- One a year, for the top of the frame inside a reception robot's skirt. It joins the frame to the mast that carries the chest.
- Datum: the robot's vertical axis; x to its left, y to its rear, angles from x towards y.
- Below: four 14 mm mild steel bars meet the underside at radius 84 mm, at 45, 135, 225 and 315 degrees, leaning in by 11 degrees.
- Above: a 40 × 40 mm aluminium profile centred at y = 48, with four M6 end threads on a 28 mm square.
- Also above: a 1.5 mm collar and a 4 mm waist flange, with three 5.5 mm holes on a 176 mm circle at 30, 150 and 270 degrees.
- A 25 mm cable loom passes in front of the mast.
- Load: 65 N in any direction, 442 mm above the top face.
- Room: the collar's flat underside ends at radius 107 mm.

The push puts 65 × 0.442 = 29 N m into the disc through the foot of the mast. Across the front row of mast screws the section is about 179 mm wide. At 6 mm thick that gives 29,000 / 1,074 = 27 MPa on average, with more close to the mast. At 3 mm it would be four times as much, and the mast would sway.

Mild steel suits because the bars are steel and can be welded straight to it. A flat laser-cut disc needs no other forming. At 204 mm across it reaches 11 mm past the bars, which leaves room for the weld, and still lies inside the collar.

Four 6.6 mm holes take the mast's screws from below. The three waist holes are tapped M5, so waist and collar go on from above with no nuts. The loom's hole is 40 mm, centred 20 mm ahead of the axis, which leaves room for a rubber edge.

The model, in build123d:

```python
"""Top disc."""

import math
from functools import cache
from build123d import *

DISC_D = 204
DISC_T = 6
WAIST_PCD = 176
LOOM_Y = -20
LOOM_D = 40
MAST_Y = 48
MAST_PORTS = 28
CLEAR = {3: 3.4, 4: 4.5, 5: 5.5, 6: 6.6, 8: 9, 10: 11}  # ISO 273, medium
BASE = (Align.CENTER, Align.CENTER, Align.MIN)


def ring(d, count, start=0):
    """Places on a circle."""
    return [(d / 2 * math.cos(a), d / 2 * math.sin(a)) for k in range(count) for a in [math.radians(start + 360 * k / count)]]


def corners(size, at=(0, 0)):
    return [(at[0] + i * size[0] / 2, at[1] + j * size[1] / 2) for j in (-1, 1) for i in (-1, 1)]


MAST_SCREWS = corners((MAST_PORTS, MAST_PORTS), (0, MAST_Y))
WAIST_SCREWS = ring(WAIST_PCD, 3, 30)


@cache
def make_top_disc():
    with BuildPart() as p:
        Cylinder(DISC_D / 2, DISC_T, align=BASE)
        for d, places in {LOOM_D: [(0, LOOM_Y)], CLEAR[6]: MAST_SCREWS, 5: WAIST_SCREWS}.items():
            with Locations(places):
                Hole(d / 2)
    return p.part


result = make_top_disc()
```
